Carrier for the electrics of a radio-controlled slope mower, between its side walls and behind the engine. x runs rearward from the face towards the engine, y from the middle, z from the ground; mm.

- Side walls: inner faces at y ±586. The carrier's ends are welded to them.
- Fuel tank's tray: welded to the engine side at z 452 to 455, between y -586 and -182.
- Removable cover: inside faces at z 586 and x 158. M6 screws at y ±180 and ±540, on top at x 20 and behind at z 341.
- Two batteries, 5.9 kg each, at x 78, y ±96, standing at z 326 in 2 mm trays welded to the floor; M8 hold-down rods at y ±202. Shocks of 3 g.
- On the front: two controllers (y ±410, z 400, four M5 each), four smaller units (two M5 each), a circuit board (y 410, z 518, six M3).
- Sealed cable entries to the engine side: two M32, three M20, eight M12.
- Rain and washing water must drain.
- 300 a year.

One folded sheet can be the wall, the floor and both cover seats, so there are no seams between them to leak. I use 2 mm DC01, laser-cut and bent three times with a 2 mm inside radius.

The front wall stands 264 mm high and the floor reaches 158 mm back. A 34 mm flange on top and a 32 mm lip at the rear take the cover's screws and stiffen the free edges. The batteries at 3 g weigh 347 N. If the rear lip alone carried half of that across the 1172 mm span, it would see 43 N m on 341 mm³, or about 125 MPa. The floor helps, so the real stress is lower.

All holes are cut in the flat: 13 for the cable entries, each 0.2 mm over its thread, and 30 for press-in nuts and standoffs, so units go on from one side. The floor has two 9 mm holes for the battery rods and four near its corners as drains. The rear pair alone would empty it only when it stands level or nose-up: 10° nose-down, water would stand 22 mm deep against the front wall. The front pair, at x 25, y ±556, leaves about 3 mm there.

CAD program (CadQuery, mm):

```python
"""Rear box. The face towards the engine, the brief's x = 0, stands at x = 400 here; y and z are as in the brief."""

import cadquery as cq

SIDES = (-1, 1)  # left, right
CLEAR = {3: 3.4, 4: 4.5, 5: 5.5, 6: 6.6, 8: 9, 10: 11, 12: 13, 14: 15}  # clearance holes
CLINCH_HOLE = {3: 4.2, 5: 6.4, 6: 8.7}

TUBE = 30
FRAME_LINE = [(612, 298), (612, 498), (476, 620), (55, 620), (-490, 557), (-592, 480), (-592, 228)]  # outer edge, rear to front
TOP_Z = FRAME_LINE[2][1] - TUBE
PLATE_Y = 590
PLATE_T = 4
INSIDE_Y = PLATE_Y - PLATE_T
BOX_T, BOX_R, BOX_X, BOX_FLOOR, BOX_LIP, BOX_TOP = 2, 2, 400, 322, 32, 34
BOX_BACK = 560  # outer face of the cover's rear
COVER_LINE = [(BOX_X - BOX_T - 1, TOP_Z - 2), (463, TOP_Z - 2), (BOX_BACK, 501), (BOX_BACK, BOX_FLOOR + 4)]
COVER_BOLT_YS, COVER_BOLT_X, COVER_BOLT_Z = (-540, -180, 180, 540), BOX_X + 20, BOX_FLOOR + 19
MOTOR_LEAD_Z, SENSOR_LEAD_Z = 380, 428
GLANDS = {"starter": (20, 75, 535), "earth": (20, 35, 535), "ignition": (12, 55, 500), "alternator": (20, -200, 412), "clutch": (12, 200, 412)}  # thread, y, z
GLANDS |= {f"{side} {name}": (d, s * y, z) for side, s in zip(("left", "right"), SIDES) for name, d, y, z in (("motor", 32, 250, MOTOR_LEAD_Z), ("sensors", 12, 255, SENSOR_LEAD_Z), ("lift", 12, 566, 490), ("beacon", 12, 566, 520))}
BATTERY_X = 478
BATTERY_ROD_Y = 202
CONTROLLERS_AT, CONTROLLER_HOLES = [(-410, 400), (410, 400)], [(y, z) for y in (-92, 92) for z in (-38, 38)]
CONTACTOR_AT, RECEIVER_AT, EQUALISER_AT, EARS = (-410, 520), (200, 530), (-90, 530), [(-38, 0), (38, 0)]
FUSE_AT, FUSE_EARS = (-275, 520), [(-73, 0), (73, 0)]
BOARD_AT = (410, 518)
BOARD = (170, 100)
BOARD_HOLES = [(u * (BOARD[0] / 2 - 5), v * (BOARD[1] / 2 - 5)) for u in SIDES for v in SIDES] + [(5, -33.5), (5, 42)]
WALL_BOLTS = [(y + u, z + v) for places, holes in ((CONTROLLERS_AT, CONTROLLER_HOLES), ((CONTACTOR_AT, RECEIVER_AT, EQUALISER_AT), EARS), ([FUSE_AT], FUSE_EARS)) for y, z in places for u, v in holes]
BOARD_POSTS = [(BOARD_AT[0] + u, BOARD_AT[1] + v) for u, v in BOARD_HOLES]


top, back = COVER_LINE[0][1] - BOX_T, COVER_LINE[-1][0] - BOX_T

# the bent sheet
outer = [(BOX_X, top), (BOX_X, BOX_FLOOR), (back, BOX_FLOOR)]
inner = [(BOX_X + BOX_T, top - BOX_T), (BOX_X + BOX_T, BOX_FLOOR + BOX_T), (back - BOX_T, BOX_FLOOR + BOX_T)]
box = (
    cq.Workplane("XZ")
    .polyline([
        (BOX_X + BOX_TOP, top), *outer, (back, BOX_FLOOR + BOX_LIP),
        (back - BOX_T, BOX_FLOOR + BOX_LIP), *inner[::-1], (BOX_X + BOX_TOP, top - BOX_T),
    ])
    .close()
    .extrude(INSIDE_Y, both=True)
)
for corners, r in ((inner, BOX_R), (outer, BOX_R + BOX_T)):
    box = box.edges("|Y").filter(lambda e: (round(e.Center().x), round(e.Center().z)) in corners).fillet(r)

# glands and fixings in the wall
for places, d in (*[([(y, z)], d + 0.2) for d, y, z in GLANDS.values()], (WALL_BOLTS, CLINCH_HOLE[5]), (BOARD_POSTS, CLINCH_HOLE[3])):
    box = box.cut(cq.Workplane("YZ", origin=(BOX_X, 0, 0)).pushPoints(places).circle(d / 2).extrude(BOX_T))

# cover bolts
box = box.cut(
    cq.Workplane("XY", origin=(0, 0, top))
    .pushPoints([(COVER_BOLT_X, y) for y in COVER_BOLT_YS])
    .circle(CLINCH_HOLE[6] / 2)
    .extrude(1.5 * BOX_T, both=True)
)
box = box.cut(
    cq.Workplane("YZ", origin=(back, 0, 0))
    .pushPoints([(y, COVER_BOLT_Z) for y in COVER_BOLT_YS])
    .circle(CLINCH_HOLE[6] / 2)
    .extrude(1.5 * BOX_T, both=True)
)

# battery rods, drains
box = box.cut(
    cq.Workplane("XY", origin=(0, 0, BOX_FLOOR))
    .pushPoints([(BATTERY_X, s * BATTERY_ROD_Y) for s in SIDES] + [(x, s * (INSIDE_Y - 30)) for x in (BOX_X + 25, back - 25) for s in SIDES])
    .circle(CLEAR[8] / 2)
    .extrude(1.5 * BOX_T, both=True)
)

result = box
```
